To park the upper arm of a wafer lift, its carriage needs an arm of its own that reaches back beside the column and stands on a fixed rest. The carriage's left end face has two M3 threads, 30.5 mm forward of the ball screw's axis and 5.5 mm below and 4.5 mm above the carriage's middle; the carriage's back edge lies 26 mm forward of the axis, and the column's side is 7.5 mm inward of the end face. A urethane pad, 6 mm across and 3 mm high with a 6 mm long M3 stud, must hang with its centre 3.5 mm inward of that face and 14.5 mm forward of the axis, its underside 13 mm below the carriage's middle; a landing at full speed strikes it with an estimated 190 N. Plan for 200 a year.

The pad has to sit behind the carriage, while the screws go into its end. The lug is therefore a 5 mm plate on the end face with a thicker nose that turns in behind the carriage's back edge. The nose reaches 6.5 mm inward, which covers the pad's full width and leaves 1 mm to the column.

A hard landing pushes up 16 mm behind the screws: 190 N x 16 mm = 3.0 N·m. Two screws alone would have to hold that turn by friction. The step of the nose lies against the carriage's back edge, and its upper end presses there when the lug tries to turn.

It is milled from aluminium 6061-T6, 20 mm high, so that its underside is 10 mm below the carriage's middle and the 3 mm pad ends at 13 mm. The M3 heads are sunk 3.3 mm. The two rear corners are chamfered 3 mm.

The part in build123d (millimetres):

```python
"""Stop lug. Its nose reaches in behind the carriage, over the stop block."""

from build123d import *

UP = (0, 0, 1)
DOWN = (0, 0, -1)
FRONT = (0, 1, 0)
RIGHT = (1, 0, 0)
LEFT = (-1, 0, 0)
PITCH = {2: 0.4, 3: 0.5, 4: 0.7, 5: 0.8, 6: 1, 8: 1.25, 12: 1}  # coarse, but for M12 x 1
CLEARANCE = {3: 3.4, 4: 4.5, 5: 5.5}
COUNTERBORE = {3: 6.5, 4: 8, 5: 9.5}
SUNK = {3: 3.3, 4: 4.5, 5: 5.5}  # depth of a counterbore
SEAT_Y = 17
BLOCK_H = 13
PLATE_RIB_H = 4
PLATE_BACK = SEAT_Y + BLOCK_H
RIB_Y = PLATE_BACK - PLATE_RIB_H
UPPER_Z = 329
REST_PAD_H = 3
REST_PAD_STUD = 6
REST_H = 27
REST_Z = 302.5
REST_HOLE_Y = 14.5
LUG_NOSE, LUG_PAD = 6.5, (3.5, REST_HOLE_Y)
LUG_T, LUG_YS, LUG_ZS, LUG_SCREWS = 5, (4, 35), (REST_Z + REST_H / 2 + REST_PAD_H - UPPER_Z, 10), [(30.5, -5.5), (30.5, 4.5)]


def facing(point, out, x_dir=None):
    """A place at point, with its z along out."""
    return Plane(point, x_dir=x_dir or (FRONT if out in (LEFT, RIGHT) else RIGHT), z_dir=out).location


def places(points, out):
    return [facing(point, out) for point in points]


def outline(points, plane=Plane.XY, radius=0):
    with BuildSketch(plane, mode=Mode.PRIVATE) as sketch:
        with BuildLine():
            Polyline(points, close=True)
        make_face()
        if radius:
            fillet(sketch.vertices(), radius)
    return sketch.sketch


def turn(profile, mode=Mode.ADD):
    """Revolves points (r, z) about z."""
    revolve(outline(profile, Plane.XZ), Axis.Z, mode=mode)


def holes(points, out, steps):
    """A hole at each point of the face that looks along out; steps are (diameter, depth) from its mouth."""
    with BuildPart(mode=Mode.PRIVATE) as tool:
        turn([(0, 0), *((d / 2, -depth) for d, depth in steps), (0, -steps[-1][1])])
    with Locations(*places(points, out)):
        add(tool.part, mode=Mode.SUBTRACT)


def tap(points, out, m, depth, mouth=0):
    """Blind tapped holes, drilled three pitches deeper than their thread."""
    core, lead_in = m - PITCH[m], [(mouth, 0), (m, (mouth - m) / 2)] if mouth else [(m, 0)]
    holes(points, out, [*lead_in, (m, depth), (core, depth), (core, depth + 3 * PITCH[m])])


def counterbore(points, out, m, through, sunk=None):
    sunk = sunk or SUNK[m]
    holes(points, out, [(COUNTERBORE[m], 0), (COUNTERBORE[m], sunk), (CLEARANCE[m], sunk), (CLEARANCE[m], through)])


with BuildPart() as part:
    back, front = LUG_YS
    section = outline([(-LUG_T, back), (LUG_NOSE, back), (LUG_NOSE, RIB_Y), (0, RIB_Y), (0, front), (-LUG_T, front)], Plane.XY.offset(LUG_ZS[0]))
    extrude(section, LUG_ZS[1] - LUG_ZS[0], dir=UP)
    chamfer(part.edges().filter_by(Axis.X).group_by(Axis.Y)[0], 3)
    counterbore([(-LUG_T, y, z) for y, z in LUG_SCREWS], LEFT, 3, LUG_T)
    tap([(*LUG_PAD, LUG_ZS[0])], DOWN, 3, REST_PAD_STUD + 1)

result = part.part
```
